A wheel arm on a tracked robot needs a fixed journal, clamped to the side plate by one screw. Measure from the outer face of the 12 mm washer that lies on the plate.

- Journal for a greased brass bush: bore 7 mm, length 14 mm, outside 11 mm
- The bush must stay free when the screw is tight, and mustn't slide off
- Screw: M4 × 25 countersunk, head 9 mm, put in from outboard; it also passes the 1 mm washer, the 2 mm plate and a 3.2 mm nut
- A wheel of 37 mm diameter turns on an axis 25 mm from this one; its near face is at 16.5 mm
- Load up to 70 N, acting at 27 mm
- Dust and occasional damp hands; no later greasing
- 8,000 a year

The sleeve takes the screw's clamping force, so that the bush doesn't. Its journal is 14.2 mm long for a 14 mm bush, which leaves 0.2 mm of end play however tight the screw is. The diameter of 6.95 mm gives 0.05 mm of running play.

A flange of 11 mm diameter and 2.8 mm thickness keeps the bush on. It ends at 17 mm, beyond the wheel's near face, so its radius counts: 25 − 18.5 − 5.5 leaves 1 mm to the wheel's rim. A projecting screw head would add length there, so the flange is countersunk and the head lies flush. With 17 mm of sleeve, the M4 × 25 screw still passes right through its nut.

I turn it from 303 stainless, which cuts freely and needs no plating on the running surface. The journal, foot and 4.1 mm hole come from one chucking, so they are true to each other.

CAD program (OpenSCAD, mm):

```openscad
// Pivot sleeve. Its foot on z = 0; the screw lies flush in the flange.

$fn = 96;

CHAMFER = 0.3;
SUNK_HEAD = 2.24;  // ISO 10642, in diameters
BUSH_D = 11;
BUSH_L = 14;
SLEEVE_D = 6.95;
SLEEVE_BORE = 4.1;
SLEEVE_FLANGE = 2.8;
BUSH_PLAY = 0.2;
SLEEVE_L = BUSH_L + BUSH_PLAY;

module sleeve() {
    top = SLEEVE_L + SLEEVE_FLANGE;
    bore_r = SLEEVE_BORE / 2;
    sink_r = 2 * SUNK_HEAD;

    rotate_extrude()
        polygon([
            [bore_r, 0],
            [SLEEVE_D / 2 - CHAMFER, 0],
            [SLEEVE_D / 2, CHAMFER],
            [SLEEVE_D / 2, SLEEVE_L],
            [BUSH_D / 2, SLEEVE_L],
            [BUSH_D / 2, top - CHAMFER],
            [BUSH_D / 2 - CHAMFER, top],
            [sink_r, top],
            [bore_r, top - (sink_r - bore_r)]  // 90 degree countersink
        ]);
}

sleeve();
```
